The left outer wing of a small drone is a hollow box, open below. This part closes it. In mm: x outboard from the drone's centre line, y aft from its nose, z up.

- Glue plane: z = 54 at x = 373, rising 1° outboard. The opening runs from the root to x = 862.
- The panel above has 3.2 thick webs every 39, from x = 425; the underside's surface and the root face are given.
- Two sleeves lie level at z = 54: 11 in diameter at y = 405 to x = 460, and 13 at y = 480 to x = 550.
- A tongue 28 wide and 3 thick lies at y = 428, its top at z = 54, out to x = 425.
- A 3 thick rib at x = 385, 19 high and from y = 393 to 506, and a 6 square spar, (382, 497) to (830, 603), lie half in it.
- A 23 x 12 x 27 servo, 32 long over its lugs, its arm at (536, 573), must come out from below with its pushrod.
- Its plug, 11 x 4.6, is joined at the root after the wing is slid on, then stowed towards the servo.
- It shares 35 N of wing lift and lands on stubble.
- Keep it light. 3,000 a year.

Moulded bead foam matches the panel, so both glue and give alike. The inside is hollowed to a 3.5 mm skin, with webs under those of the panel, so the two make one box.

The sleeves are level but the glue plane rises: at x = 550 it lies 3.1 mm above the rear sleeve's axis. A plain round bed would close over the tube there. Above the axis the beds therefore continue as straight-sided throats, and the cover goes on from below.

A window lets the servo out, with a wider part for its lugs, arm and pushrod. From the root to the servo runs a groove 13 mm wide, open below: the plug is joined in the hand and then laid in, with no lead to pull through a tunnel. The groove alone doesn't hold it: the plug is 11 mm wide and lies 2 mm loose, so it could drop out in flight or be caught by stubble, and if it parts, the servo is dead. Tape 25 mm wide therefore closes the groove from the root to the servo, about 135 mm. The groove is some 14 mm wide at the skin, so the tape sticks to 5.5 mm of foam on each side. A fresh strip goes on each time the wing is slid on, and the drone must not fly without it. A recess with its floor at z = 51 takes the tongue.

The model, in build123d:

```python
"""Port wing cover."""

import functools
import math
from bisect import bisect
from build123d import *

CHORD_Z, JOINT_X, DIHEDRAL = 50, 373, 1
LEADING = [(0, -7), (20, -6), (40, -1), (60, 11), (80, 36), (100, 72), (120, 109), (150, 149), (185, 186), (235, 226), (286, 260), (373, 308),
           (500, 369), (700, 462), (830, 521), (889, 555), (927, 593), (959, 648), (984, 724), (996, 790), (1000, 834)]
TRAILING = [(0, 696), (20, 693), (35, 683), (48, 666), (60, 649), (75, 634), (97, 620), (125, 614), (158, 614), (197, 619), (280, 635), (373, 657),
            (500, 693), (700, 751), (802, 780), (850, 795), (895, 811), (937, 828), (975, 849), (992, 858), (1000, 853)]
THICKNESS = [(0, 48), (105, 47), (195, 44), (373, 39), (800, 26), (900, 18), (960, 11), (990, 7), (1000, 4)]
TAIL_LIFT = [(0, 7), (373, 7), (800, 9), (900, 8), (960, 6), (990, 3), (1000, 1)]
CAMBER, REFLEX_FROM, THINNING, THINNING_FROM = 1.7, 0.6, 0.6, 0.35
TIP_CURL = [(0, 0), (820, 0), (860, 1), (895, 4), (930, 10), (958, 19), (980, 30), (1000, 42)]
DROOP, DROOP_LENGTH, TRAILING_EDGE = 26, 330, 3
POD = [(0, 7, 38, 66, 0, 8), (60, 10, 50, 82, 0, 8), (130, 15, 57, 94, 0, 8), (165, 18, 60, 99, 7, 10), (240, 25, 63, 107, 10, 12),
       (330, 32, 63, 110, 10, 14), (400, 39, 61, 109, 11, 16), (460, 46, 58, 102, 12, 19), (530, 55, 50, 86, 14, 23), (600, 60, 42, 66, 16, 27),
       (635, 60, 38, 60, 16, 28), (665, 60, 33, 54, 10, 23), (682, 58, 27, 48, 5, 16), (693, 55, 21, 41, 3, 12)]
BELLY = [(0, 11), (60, 15), (130, 21), (240, 30), (400, 35.5), (500, 34), (600, 21), (696, 2)]  # y, depth under the wing
BELLY_SHOULDER, BELLY_FOOT = 65, 125
PANEL_STATIONS = [360, 430, 500, 570, 640, 710, 775, 828, 870, 903, 929, 949, 964, 976, 985, 992, 997, 1000]
DRAFT, GLUE, SEAM = 2, 0.1, 0.4
SKIN, LAND, WALL, WEB = 3.5, 4, 4, 3.2
WEB_PITCH = 39
PANEL_WEBS = range(425, 830, WEB_PITCH)
SPLIT_Z = 54
WING_COVER = [(363, 318, 12), (862, 558, 20), (862, 707, 20), (363, 553, 12)]
FRONT_Y, FRONT_D, FRONT_REACH = 405, 10, 460  # front joiner: place, diameter, half-length
REAR_Y, REAR_D, REAR_REACH = 480, 12, 550
SLEEVE_WALL = 0.5
END_PLAY = 0.15
SPAR = 6
SPAR_ROOT = (382, 497)
SPAR_TIP = (830, 603)
PLY = 3
PLY_PLAY = 0.2
RIB_FRONT = 393
RIB_BACK = 506
RIB_HEIGHT = 19
PANEL_RIB_X = 385
TONGUE_Y = 428
TONGUE_ROOT_WIDTH = 28
TONGUE_END = 425
JOG, JOG_Y, FIN_Y, FIN_T = 6, 345, 446, 10
ELEVON_HINGE = ((380, 586.5), (803, 720))
POINT_D, POINT_L, POINT_SINK = 3, 20, 7
HORN_U = 149
SERVO_V = -60
GROOVE_V, GROOVE_W, GROOVE_WIDTH = -61, -4, 13  # under the panel, from its root to the servo, for the lead and its plug; tape 25 wide closes it before flight
SERVO_L, SERVO_T, SERVO_H = 23, 12, 27  # a servo of the 12 g class
ROD_BEND = 2.7
ROD_CROSS = 3.6
TUBES = [(FRONT_Y, FRONT_D), (REAR_Y, REAR_D)]
tan = lambda degrees: math.tan(math.radians(degrees))


def read(rows, at, column=1):
    """A smooth curve through a table's rows, which never overshoots them."""
    at = min(max(at, rows[0][0]), rows[-1][0])
    k = min(bisect([r[0] for r in rows], at), len(rows) - 1) - 1
    rate = lambda i: (rows[i + 1][column] - rows[i][column]) / (rows[i + 1][0] - rows[i][0])

    def slope(i):
        p, q = rate(max(i - 1, 0)), rate(min(i, len(rows) - 2))
        return 2 * p * q / (p + q) if p * q > 0 else 0

    h = rows[k + 1][0] - rows[k][0]
    t = (at - rows[k][0]) / h
    return (1 + 2 * t) * (1 - t) ** 2 * rows[k][column] + t * (1 - t) ** 2 * h * slope(k) + t * t * (3 - 2 * t) * rows[k + 1][column] + t * t * (t - 1) * h * slope(k + 1)


def oblong(x0, x1, y0, y1, radius=0):
    return [(x0, y0, radius), (x1, y0, radius), (x1, y1, radius), (x0, y1, radius)]


def outline(corners, grow=0, z=0):
    """A closed wire of lines and arcs through corners (x, y, radius), moved outward by grow."""
    points = [Vector(x, y, z) for x, y, _ in corners]
    way = math.copysign(1, sum(a.cross(b).Z for a, b in zip(points, points[1:] + points[:1])))
    bends = []
    for k, (here, (_, _, radius)) in enumerate(zip(points, corners)):
        a, b = (here - points[k - 1]).normalized(), (points[(k + 1) % len(points)] - here).normalized()
        here += Vector(a.Y + b.Y, -a.X - b.X) * (way * grow / (1 + a.dot(b)))
        if radius:
            radius += grow * way * math.copysign(1, a.cross(b).Z)
            half = math.acos(a.dot(b)) / 2
            bends.append((here - a * radius * math.tan(half), here + (b - a).normalized() * radius * (1 / math.cos(half) - 1), here + b * radius * math.tan(half)))
        else:
            bends.append((here,))
    edges = []
    for bend, after in zip(bends, bends[1:] + bends[:1]):
        edges += [Edge.make_three_point_arc(*bend)] if len(bend) > 1 else []
        edges.append(Edge.make_line(bend[-1], after[0]))
    return Wire(edges)


def drafted(corners, start, end, draft=DRAFT, grow=0, true_at=None, on=Plane.XY):
    """A prism from height start to end that widens on its way by the draft. The outline is true at start, or at true_at."""
    shift = lambda z: grow + tan(draft) * (z - (start if true_at is None else true_at)) * math.copysign(1, end - start)
    return Solid.make_loft([on * outline(corners, shift(z), z) for z in (start, end)], ruled=True)


def rod(d, start, way, length):
    """A round bar from start along way."""
    way = Vector(way).normalized()
    return Solid.make_cylinder(d / 2, length, Plane(start, x_dir=(0, 0, 1) if way.Z == 0 else None, z_dir=way))


def ramp(x, start, end, first, last):
    """1 on the centre line, falling to 0 between start and end, with a blend at each."""
    soft = lambda v, r: r * math.log1p(math.exp(min(v / r, 200)))
    one = lambda v: (soft(v - start, first) - soft(v - end, last)) / (end - start) if v < end + 20 * last else 1
    return 1 - one(x) - one(-x)


def chord_z(x):
    return CHORD_Z + max(abs(x) - JOINT_X, 0) * tan(DIHEDRAL) + read(TIP_CURL, abs(x))


def droop(y):
    return DROOP * max(1 - y / DROOP_LENGTH, 0) ** 2


def closing(d, length):
    """A quarter ellipse that rises from 0 at an edge to 1 at that length from it."""
    return math.sqrt(max(1 - max(1 - d / length, 0) ** 2, 0))


def chord_share(x, y):
    front, back = read(LEADING, abs(x)), read(TRAILING, abs(x))
    return min(max((y - front) / (back - front), 0), 1)


def mean_z(x, y):
    """Height of the section's mean line."""
    t = chord_share(x, y)
    return chord_z(x) - droop(y) + CAMBER * read(THICKNESS, abs(x)) * t * (1 - t) * (REFLEX_FROM - t) + read(TAIL_LIFT, abs(x)) * t


def skin_z(x, y, side, canopy=False):
    """Height of the top (side 1) or the underside (-1): a reflexed four-digit section with the pod blended in."""
    front, back, thick = (read(rows, abs(x)) for rows in (LEADING, TRAILING, THICKNESS))
    t = chord_share(x, y)
    half = 5 * thick * (0.2969 * t ** 0.5 - 0.126 * t - 0.3516 * t ** 2 + 0.2843 * t ** 3 - 0.1036 * t ** 4) * (1 - THINNING * (max(t - THINNING_FROM, 0) / (1 - THINNING_FROM)) ** 2)
    z = mean_z(x, y) + side * (half + TRAILING_EDGE / 2 * t ** 0.5 * (1 - thick / THICKNESS[0][1] * (1 - t)))
    ends = closing(y - front, 45) * (1 if canopy else closing(back - y, 22))
    if side < 0:
        return z - ends * read(BELLY, y) * ramp(x, BELLY_SHOULDER, BELLY_FOOT, 10, 10)
    rise, shoulder, foot, spine, width = (read(POD, y, k) for k in range(1, 6))
    return z + ends * rise * ramp(x, shoulder, foot, 3.5, 7) + (spine * ramp(x, 1, width, 1.2, 2) if canopy else 0)


def aerofoil(x, count):
    front, back = read(LEADING, abs(x)), read(TRAILING, abs(x))
    ys = [front + (back - front) * (1 - math.cos(2.6 * k / count)) / (1 - math.cos(2.6)) for k in range(count + 1)]
    points = [(x, y, skin_z(x, y, 1)) for y in ys[::-1]] + [(x, y, skin_z(x, y, -1)) for y in ys[1:]]
    return Wire([Edge.make_spline(points, parameters=list(range(len(points)))), Edge.make_line(points[-1], points[0])])


@functools.cache
def panel_skin():
    return Solid.make_loft([aerofoil(x, 14) for x in PANEL_STATIONS])


@functools.cache
def inner_skin(stations, reach):
    """The room inside the skin, from just behind the leading edge to that share of the chord where the section gets thin."""
    wires = []
    for x in stations:
        front, back = read(LEADING, x), read(TRAILING, x)
        ys = [front + 12 + (reach * (back - front) - 12) * (k / 11) ** 1.5 for k in range(12)]
        top, bottom = ([(x, y, skin_z(x, y, side) - side * SKIN) for y in ys] for side in (1, -1))
        wires.append(Wire([*(Edge.make_spline(points, parameters=list(range(12))) for points in (top, bottom)), Edge.make_line(top[0], bottom[0]), Edge.make_line(top[-1], bottom[-1])]))
    return Solid.make_loft(wires)


SPANWISE, PANEL_UP = Vector(1, 0, tan(DIHEDRAL)).normalized(), Vector(-tan(DIHEDRAL), 0, 1).normalized()
COVER_PLANE = Plane((0, 0, SPLIT_Z - JOINT_X * tan(DIHEDRAL)), x_dir=SPANWISE, z_dir=PANEL_UP)


def hinge_frame(ends, up):
    """The frame of a hinge line, its length, and the slope of a streamwise cut in it."""
    a, b = (Vector(x, y, mean_z(x, y)) for x, y in ends)
    return Plane(a, x_dir=b - a, z_dir=up - up.project_to_line(b - a)), (b - a).length, (b.Y - a.Y) / (b.X - a.X)


ELEVON, ELEVON_L, ELEVON_SWEEP = hinge_frame(ELEVON_HINGE, PANEL_UP)
SPAR_WAY = Vector(SPAR_TIP) - Vector(SPAR_ROOT)
SPAR_PLANE = Plane(COVER_PLANE.from_local_coords(SPAR_ROOT), x_dir=SPANWISE * SPAR_WAY.X + Vector(0, SPAR_WAY.Y, 0), z_dir=PANEL_UP)
ROD_OFFSET = 2 * ROD_BEND + ROD_CROSS
ARM_U, ARM_Z = HORN_U - ROD_OFFSET / 2, 4  # the arm's middle plane: along the hinge, and over the servo's case
SERVO_FOOT = ARM_U - ARM_Z - SERVO_H
LEAD_GROOVE = oblong(-40, SERVO_FOOT - 1, GROOVE_V - GROOVE_WIDTH / 2, GROOVE_V + GROOVE_WIDTH / 2)
SERVO_ROOM = oblong(SERVO_FOOT - 3, HORN_U + 3, SERVO_V - 13, SERVO_V + 23)


def drilled(holes):
    with BuildPart() as drill:
        with BuildSketch(Plane.XZ):
            Polygon((0, -1), (POINT_SINK / 2 + 1, -1), (POINT_D / 2, (POINT_SINK - POINT_D) / 2), (POINT_D / 2, POINT_L), (0, POINT_L + POINT_D / 2 * tan(31)), align=None)
        revolve(axis=Axis.Z)
    return [drill.part.solid().moved(Plane(at, z_dir=way).location) for at, way in holes]


def cells(inner, rim, webs, solid_at, caps, on, way, draft):
    """The hollows above (way 1) or below a glue plane: all inside the rim's land and the skin, but for the webs, the walls round outlines that stay solid, and the caps over pockets from outside."""
    block = lambda corners, margin: drafted(corners, -2 * way, way * 56, draft, margin, 0, on)
    with BuildPart() as hollow:
        add(drafted(rim, -way, way * 55, -draft, -LAND, on=on))
        for solid in [*(block(corners, WALL) for corners in solid_at), *caps]:
            add(solid, mode=Mode.SUBTRACT)
        add([block(oblong(x, x + WEB, 60, 760), 0) for x in webs], mode=Mode.SUBTRACT)
        add(inner, mode=Mode.INTERSECT)
    return [cell for cell in hollow.solids() if cell.volume > 1000]


def panel_cells(way):
    flat = lambda corners: [(*tuple(COVER_PLANE.to_local_coords(ELEVON.from_local_coords((x, y, 0))))[:2], 0) for x, y, _ in corners]
    solid_at = [oblong(340, JOINT_X + FIN_T / 2 + 1, 280, 600), oblong(340, PANEL_RIB_X + PLY, RIB_FRONT, RIB_BACK), flat(SERVO_ROOM),
                *(oblong(reach - 16, reach + 1, y - d / 2, y + d / 2) for (y, d), reach in zip(TUBES, (FRONT_REACH, REAR_REACH)))]
    if way < 0:
        solid_at += [oblong(340, TONGUE_END - 2, TONGUE_Y - TONGUE_ROOT_WIDTH / 2, TONGUE_Y + TONGUE_ROOT_WIDTH / 2), flat(LEAD_GROOVE)]
    return Compound(cells(inner_skin(tuple(x for x in PANEL_STATIONS if x <= 870), 0.75), WING_COVER, PANEL_WEBS, solid_at, [], COVER_PLANE, way, 1 + DIHEDRAL))


def joint_cut(side, start, end):
    """What lies beyond the panel joint, for the centre (side 1) or the panel (-1): the jog at the front, and the fin's slot behind."""
    x, y, far = JOINT_X - side * SEAM / 2, JOG_Y + side * SEAM / 2, JOINT_X + side * 30
    slot, front = JOINT_X - side * (FIN_T / 2 + (GLUE if side > 0 else SEAM)), FIN_Y - 3.5
    return drafted([(x - JOG, 280, 0), (x - JOG, y, 0), (x, y, 0), (x, front, 0), (slot, front, 0), (slot, 690, 0), (far, 690, 0), (far, 280, 0)], start, end, DIHEDRAL,
                   true_at=CHORD_Z if side * (end - start) > 0 else SPLIT_Z)


def rib_slot(x, way):
    return drafted(oblong(x, x + PLY, RIB_FRONT, RIB_BACK), SPLIT_Z + way * (RIB_HEIGHT / 2 + GLUE), SPLIT_Z - way * 2, 1, GLUE)


def bed_d(d):
    return d + 2 * (SLEEVE_WALL + GLUE)


def panel_beds():
    return [rod(bed_d(d), (355, y, SPLIT_Z), (1, 0, 0), reach + END_PLAY - 355) for (y, d), reach in zip(TUBES, (FRONT_REACH, REAR_REACH))]


def spar_bed(way):
    return drafted(oblong(-12, SPAR_WAY.length, -SPAR / 2, SPAR / 2), way * (SPAR / 2 + GLUE), -way * 2, 2.5, GLUE, on=SPAR_PLANE)


def foam_piece(form, holes=()):
    blank, upward, downward = form
    with BuildPart() as piece:
        add(blank)
        for pocket in [*upward, *downward, *drilled(holes)]:
            add(pocket, mode=Mode.SUBTRACT)
    return piece.part


def wing_cover_form():
    """It closes the panel from below, and has an open groove for the servo's lead and plug, and a window through which the servo comes out."""
    blank = panel_skin() & drafted(WING_COVER, 0, -30, -2.5, on=COVER_PLANE)
    top = ARM_U - ARM_Z
    window = [drafted(LEAD_GROOVE, GROOVE_W, -23, 2.5, on=ELEVON), drafted(oblong(SERVO_FOOT - 3, top - 5, SERVO_V - SERVO_T / 2, SERVO_V + SERVO_L - SERVO_T / 2), 3, -25, 2.5, PLY_PLAY, on=ELEVON),
              drafted(oblong(top - 10, HORN_U + 3, SERVO_V - 13, SERVO_V + 23), 3.5, -24, 2.5, on=ELEVON)]
    throats = [drafted(oblong(354, reach + END_PLAY, y - bed_d(d) / 2, y + bed_d(d) / 2), SPLIT_Z, SPLIT_Z + 8, DRAFT, GLUE) for (y, d), reach in zip(TUBES, (FRONT_REACH, REAR_REACH))]
    tongue_bed = drafted(oblong(360, TONGUE_END, TONGUE_Y - TONGUE_ROOT_WIDTH / 2, TONGUE_Y + TONGUE_ROOT_WIDTH / 2), SPLIT_Z - PLY, SPLIT_Z + 3, DRAFT, PLY_PLAY)
    return blank, [panel_cells(-1), Compound(panel_beds()), Compound(throats), spar_bed(-1), rib_slot(PANEL_RIB_X, -1), tongue_bed], [joint_cut(-1, 100, 20), *window]


@functools.cache
def make_port_wing_cover():
    return foam_piece(wing_cover_form())


result = make_port_wing_cover()
```
